A slurry pipe of 60.3 mm leaves a pump and runs level above a crawler's deck, its centre 62.4 mm over the 4.76 mm plate. It needs a support 250 mm behind the pump's outlet face, because the hose flange at 392 mm can be pulled sideways with 1 kN. Two M8 x 16 screws come up through the deck, 30 mm to each side of the pipe's centre. The pipe and its support leave the machine as one piece. Silty water surrounds it. Fifty a year are wanted.

With the pump as a pivot, the pull at the flange becomes 1,000 x 392 / 250 = 1.57 kN at the support. Acting 62.4 mm above the deck, it tries to tip the saddle with 98 N m.

I cut the saddle by laser from 12.7 mm 304 plate and weld it to the pipe. It is 84 mm wide, so it tips about an edge 72 mm from the far screw, which then carries about 1.4 kN. That is little for an M8.

The cradle has the pipe's own radius and stops 12 mm below its centre. It holds 133 degrees of the pipe and lets it drop in from above.

The screws go into the plate's lower edge, tapped 14 mm deep; 11 mm are used. The thickness leaves about 2.3 mm beside each thread, so the holes must be drilled on the plate's middle.

The model, in build123d:

```python
"""Pipe saddle."""

from functools import cache
from build123d import *

T5 = 4.76
T13 = 12.7
TUBE = 41.275
GASKET_FITTED = 2.4
PITCH = {3: 0.5, 4: 0.7, 5: 0.8, 6: 1, 8: 1.25, 10: 1.5, 12: 1.75, 16: 1.5, 18: 1.5, 20: 1.5, 24: 1.5}  # from M16 up: fine threads of ports and sockets
DECK_LOW = 470
DECK_TOP = DECK_LOW + TUBE
FLOOR = DECK_TOP + T5
OUTLET_Z = 60
PUMP_Z = FLOOR + GASKET_FITTED
PIPE_D = 60.325
FRONT = Plane.XZ.location
UNDER = (Align.CENTER, Align.CENTER, Align.MAX)
CUT = Mode.SUBTRACT


def area(u0, u1, v0, v1, radius=0, mode=Mode.ADD):
    with Locations(((u0 + u1) / 2, (v0 + v1) / 2)):
        RectangleRounded(u1 - u0, v1 - v0, radius, mode=mode) if radius else Rectangle(u1 - u0, v1 - v0, mode=mode)


def drilled(d, depth):
    Cylinder(d / 2, depth, align=UNDER, mode=CUT)


def tapped(d, depth):
    """A blind thread, and the tap drill two pitches deeper."""
    drilled(d, depth)
    drilled(d - PITCH[d], depth + 2 * PITCH[d])


@cache
def make_pipe_saddle():
    low = FLOOR - PUMP_Z - OUTLET_Z
    with BuildPart() as part:
        with BuildSketch():
            area(-42, 42, low, -12)
            Circle(PIPE_D / 2, mode=CUT)
        extrude(amount=T13 / 2, both=True)
        with Locations(*[Pos(x, low) * FRONT for x in (-30, 30)]):
            tapped(8, 14)
    return part.part


result = make_pipe_saddle()
```
